Inside the robot's neck something has to carry the head: two plastic half shells, a screen and its computer board. People will push on that screen, so take 100 N at 206 above your foot. 150 a year, indoors.

Zero is the top of a 6 mm steel plate on the column's end, at the column's front face; y runs backward. Your part is welded to this plate. Four M6 cap heads, 10 across, stand at (±24, 10) and (±43, 24), and a cable window, 26 by 16, is centred at y = 16.

The front shell comes on standoffs that end at y = 33, at x = ±24, heights 37 and 87, screwed from behind with M4. The rear shell's bosses end at y = 35, at x = ±24, heights 57 and 129, also screwed from behind with M4. The board, 100 by 70, has its back at y = 27 and M3 holes at x = ±30, heights 110.5 and 171.5.

The two shells end at y = 33 and y = 35, so a web of 2 mm sheet fits exactly between them. On its own it would bend like a ruler. I fold its sides forward into a channel, in DC01, which welds and bends well, and zinc plate it once it is welded to the plate. Welding plated steel would burn the zinc off and make harmful fume.

The channel is 70 wide, so its flanges pass between the inner and outer bolt heads and leave a socket key room. They are 25 deep and 97 high, past both rows of the front shell's screws. The push makes 100 × 0.206 = 20.6 N m at the weld. The channel's weaker edge has about 670 mm³, so it sees 31 MPa.

Above the flanges only the board and the rear shell's upper screws remain, so the web runs on flat to 182, widened to 76 for the board's holes. Clearance holes serve the front shell, and pressed-in nuts the rear one. Pressed-in standoffs hold the board in front of the web.

The part in build123d (millimetres):

```python
"""Head bracket. A channel, welded on the neck plate; its web goes on up to carry the screen board.

Drawn at its place in the robot: the brief's zero lies at y = -260, z = 971.
"""

import math
from build123d import *

CLEAR = {3: 3.4, 4: 4.5, 5: 5.5, 6: 6.6, 8: 9}  # clearance holes
STANDOFF_D, CLINCH_D = {3: 4.2, 4: 7.1}, 5.4  # holes for self-clinching standoffs and M4 nuts
STEEL_T = 6
SHEET_T, SHEET_R = 2, 2  # sheet thickness, inner bend radius
NECK_Z = 965
NECK_TOP = NECK_Z + STEEL_T
SPINE_Y, SPINE_W, SPINE_FRONT, SPINE_FLANGES, SPINE_TOP, SPINE_TOP_W = -226, 70, -250, 1068, 1153, 76  # head bracket
NECK_SCREWS, NAPE_SCREWS = [[(x, z) for z in rows for x in (24, -24)] for rows in ((1008, 1058), (1028, 1100))]  # x, z
SCREEN_PCB_Z = 1112
SCREEN_HOLES = [(x, z) for x in (-30, 30) for z in (-30.5, 30.5)]
UP = (0, 0, 1)


def rounded(corners):
    """A closed outline through (x, y) or (x, y, radius) corners."""
    spots, edges = [], []
    for k, (x, y, *r) in enumerate(corners):
        here = Vector(x, y)
        if not r:
            spots.append([here])
            continue
        back, on = ((Vector(*corners[i % len(corners)][:2]) - here).normalized() for i in (k - 1, k + 1))
        half = math.radians(back.get_angle(on)) / 2
        leg = r[0] / math.tan(half)
        spots.append([here + back * leg, here + (back + on).normalized() * (r[0] / math.sin(half) - r[0]), here + on * leg])
    for spot, after in zip(spots, spots[1:] + spots[:1]):
        if len(spot) == 3:
            edges.append(Edge.make_three_point_arc(*spot))
        if (after[0] - spot[-1]).length > 1e-6:
            edges.append(Edge.make_line(spot[-1], after[0]))
    face = Face(Wire(edges))
    return face if face.normal_at().Z > 0 else -face


def both_sides(half):
    """The corners of an outline that is symmetric about x = 0, from those of its +x half."""
    return half + [(-x, *rest) for x, *rest in half[::-1]]


def strip(path, thickness=SHEET_T, radius=SHEET_R):
    """The edge view of a bent bracket whose middle runs through path."""
    ways = [(Vector(b) - Vector(a)).normalized() for a, b in zip(path, path[1:])]
    sides = []
    for side in (1, -1):
        corners = []
        for k, spot in enumerate(path):
            a, b = ways[max(k - 1, 0)], ways[min(k, len(ways) - 1)]
            p = Vector(spot) + Vector(-(a + b).Y, (a + b).X) * (side * thickness / 2 / (1 + a.dot(b)))
            turn = a.cross(b).Z * side
            corners.append((p.X, p.Y) if abs(turn) < 1e-9 else (p.X, p.Y, radius + thickness * (turn < 0)))
        sides += corners[::side]
    return rounded(sides)


def shifted(spots, by):
    return [(x + by[0], y + by[1]) for x, y in spots]


HALF_T = SHEET_T / 2
SPINE_PATH = both_sides([(SPINE_W / 2 - HALF_T, SPINE_FRONT), (SPINE_W / 2 - HALF_T, SPINE_Y)])
SCREEN_SCREWS = shifted(SCREEN_HOLES, (0, SCREEN_PCB_Z))

web, relief = SPINE_W / 2 - SHEET_T - SHEET_R - 1, SPINE_FLANGES + 2 * SHEET_T
with BuildPart() as bracket:
    extrude(Plane.XY.offset(NECK_TOP) * strip(SPINE_PATH), SPINE_FLANGES - NECK_TOP, dir=UP)
    with BuildSketch(Plane.XZ.offset(-SPINE_Y)):
        add(rounded(both_sides([(web, SPINE_FLANGES), (web, relief, SHEET_T), (SPINE_TOP_W / 2, relief, 3), (SPINE_TOP_W / 2, SPINE_TOP, 6)])))
    extrude(amount=HALF_T, both=True)
    with BuildSketch(Plane.XZ.offset(-SPINE_Y)):
        for spots, d in ((NECK_SCREWS, CLEAR[4]), (NAPE_SCREWS, CLINCH_D), (SCREEN_SCREWS, STANDOFF_D[3])):
            with Locations(*spots):
                Circle(d / 2)
    extrude(amount=SHEET_T, both=True, mode=Mode.SUBTRACT)

result = bracket.part
```
